The backbone of a hedge trimmer's knife bar. A folded sheet case with four rotors is welded along it, and the arm grips it at one place.

Heights are from the case's lower end; the case is 1,542 mm long.
- Arm: two clamp plates, with 70 mm between them once shimmed. Two M12 bolts cross at 918 and 982 mm, 12 mm off the backbone's middle toward the arm. Sleeves 20 mm in diameter take their squeeze.
- A shield on the side facing the hedge: twenty M5 screws, in fours, 32 mm across and 30 mm along, centred at 95, 445, 795, 1,145 and 1,495 mm.
- A hose clip on the rear face: one M5 screw at 1,140 mm, 18 mm toward the arm.
- The finished bar weighs 96 kg and may carry 10 kg of branches, held flat or upright. Rotors turn at 57 Hz.

Twenty a year.

Gripped at 950 mm and lying flat, the bar's long end weighs on the clamp with about 59 kg × 0.475 m + 10 kg × 0.95 m = 38 kg m, or 0.37 kN m. Square tube of 70 × 70 × 5 mm fits the clamp and has a section modulus near 22 cm³ even at the bolt holes. That is 17 MPa, so there is plenty left for shocks, and the closed section is stiff in twist, which the case, hung on one side, needs.

It is stock S355 tube, sawn to 1,492 mm. It ends level with the case at the top and 50 mm short of it at the bottom.

Clamping a hollow tube would dent it, so two 20.25 mm holes go right through for the sleeves, which are welded in. The twenty shield screws and the clip screw are tapped M5 straight into the 5 mm wall, since nuts inside couldn't be reached.

CAD program (FreeCAD, mm):

```python
"""Bar tube, drawn upward from its own lower end, which is 50 mm above the case's. x points toward the arm and y to the rear.

The heights named below are from the ground, where the case's lower end is at 400.
"""

import FreeCAD as App
import Part
from FreeCAD import Vector

SIDES = (1, -1)
CARRIAGE = 70
CARRIAGE_WALL = 5
CLAMP_Z = 1350
CLAMP_BOLT_X = -328
CLAMP_BOLTS = 64
SPACER_SEAT = 20.25
TUBE_X, TUBE_LOW = -340, 450
CASE_TOP = 1942
RIB_COUNT = 5
RIB_LOW = 495
RIB_SPACING = 350
RIB_SCREWS = (32, 30)
BAR_CLIP_X, BAR_CLIP_Z = -322, 1540


def grid(w, h):
    return [(a * w / 2, b * h / 2) for a in SIDES for b in SIDES]


def rounded_bar(w, h, radius, length):
    bar = Part.makeBox(w, h, length, Vector(-w / 2, -h / 2, 0))
    return bar.makeFillet(radius, [e for e in bar.Edges if e.BoundBox.ZLength > length / 2])


def hollow_section(w, h, wall, length):
    """EN 10219 cold-formed tube."""
    outside = rounded_bar(w, h, 2 * wall, length)
    return outside.cut(rounded_bar(w - 2 * wall, h - 2 * wall, wall, length))


RIB_ZS = [RIB_LOW + k * RIB_SPACING for k in range(RIB_COUNT)]
SHIELD_SCREWS = [(y, z + dz) for z in RIB_ZS for y, dz in grid(*RIB_SCREWS)]

tube = hollow_section(CARRIAGE, CARRIAGE, CARRIAGE_WALL, CASE_TOP - TUBE_LOW)

holes = []
for s in SIDES:
    point = Vector(CLAMP_BOLT_X - TUBE_X, -CARRIAGE / 2, CLAMP_Z - TUBE_LOW + s * CLAMP_BOLTS / 2)
    holes.append(Part.makeCylinder(SPACER_SEAT / 2, CARRIAGE, point, Vector(0, 1, 0)))
point = Vector(BAR_CLIP_X - TUBE_X, CARRIAGE / 2, BAR_CLIP_Z - TUBE_LOW)
holes.append(Part.makeCylinder(2.5, CARRIAGE_WALL, point, Vector(0, -1, 0)))
for y, z in SHIELD_SCREWS:
    point = Vector(-CARRIAGE / 2, y, z - TUBE_LOW)
    holes.append(Part.makeCylinder(2.5, CARRIAGE_WALL, point, Vector(1, 0, 0)))
tube = tube.cut(holes)

result = tube
Part.show(result)
```
